The operator of a floor jack opens and shuts its lowering valve with this part, at the top of the handle, often with oily gloves. It sits on a 10 mm steel rod that comes up through the handle's end cap: measured from the cap's top face with the jack lowered, the rod ends at 38 mm and has a 4 mm cross hole at 30 mm, and while the jack lifts, the rod can sink by up to 8 mm. Shutting the valve firmly takes up to 5 Nm, the jack stands in wet and salty workshops, and 400 are needed a year with no money for a mould.

With no mould to pay for, I turn it from aluminium 6061-T6 bar, which needs no paint against the wet, and mill the grip.

The head is 58 mm across, so 5 Nm takes 172 N at the rim. Six scallops, 5 mm deep, give a gloved hand something to push against. Each is a plain 18 mm arc that a cutter makes in one pass.

Below the head is a slim hub, 20 mm across and 10 mm high. Its cross hole, 6 mm up, matches the rod's and takes a 4 × 20 spring pin, which can be driven in from the side with the knob in place. The hub's lower end stands 24 mm above the cap, so 16 mm remain when the rod sinks. The bore is 15 mm deep for 14 mm of rod, and stays closed at the top.

CAD program (FreeCAD, mm):

```python
"""Knob. z runs up the rod from the hub's lower end, 24 mm above the cap with the jack lowered."""

from math import radians, tan

import FreeCAD as App
import Part
from FreeCAD import Vector

PLAY = 0.1  # added to the rod's diameter for the bore
POINT = tan(radians(31))  # length of a drill's point, per radius
RELEASE_D = 10
PIN_D = 4
KNOB_D = 58
KNOB_H = 22
KNOB_HUB = 20
KNOB_BORE = 15
KNOB_PIN_Z = 6
LOBES = 6
SCALLOP_D = 18
SCALLOP_R = 33

bore_r = (RELEASE_D + PLAY) / 2

# half section, with the drilled bore and its point
section = [
    (bore_r, 0),
    (KNOB_HUB / 2, 0),
    (KNOB_HUB / 2, 10),
    (KNOB_D / 2, 15),
    (KNOB_D / 2, KNOB_H - 3),
    (KNOB_D / 2 - 5, KNOB_H),
    (0, KNOB_H),
    (0, KNOB_BORE + bore_r * POINT),
    (bore_r, KNOB_BORE),
]
profile = Part.makePolygon([Vector(x, 0, z) for x, z in section + section[:1]])
body = Part.Face(profile).revolve(Vector(0, 0, 0), Vector(0, 0, 1), 360)

scallop = Part.makeCylinder(
    SCALLOP_D / 2, 4 * KNOB_H, Vector(SCALLOP_R, 0, -2 * KNOB_H)
)
scallops = [
    scallop.rotated(Vector(0, 0, 0), Vector(0, 0, 1), i * 360 / LOBES)
    for i in range(LOBES)
]

pin_hole = Part.makeCylinder(
    PIN_D / 2, 2 * KNOB_D, Vector(-KNOB_D, 0, KNOB_PIN_Z), Vector(1, 0, 0)
)

result = body.cut(scallops).cut(pin_hole).removeSplitter()
Part.show(result)
```
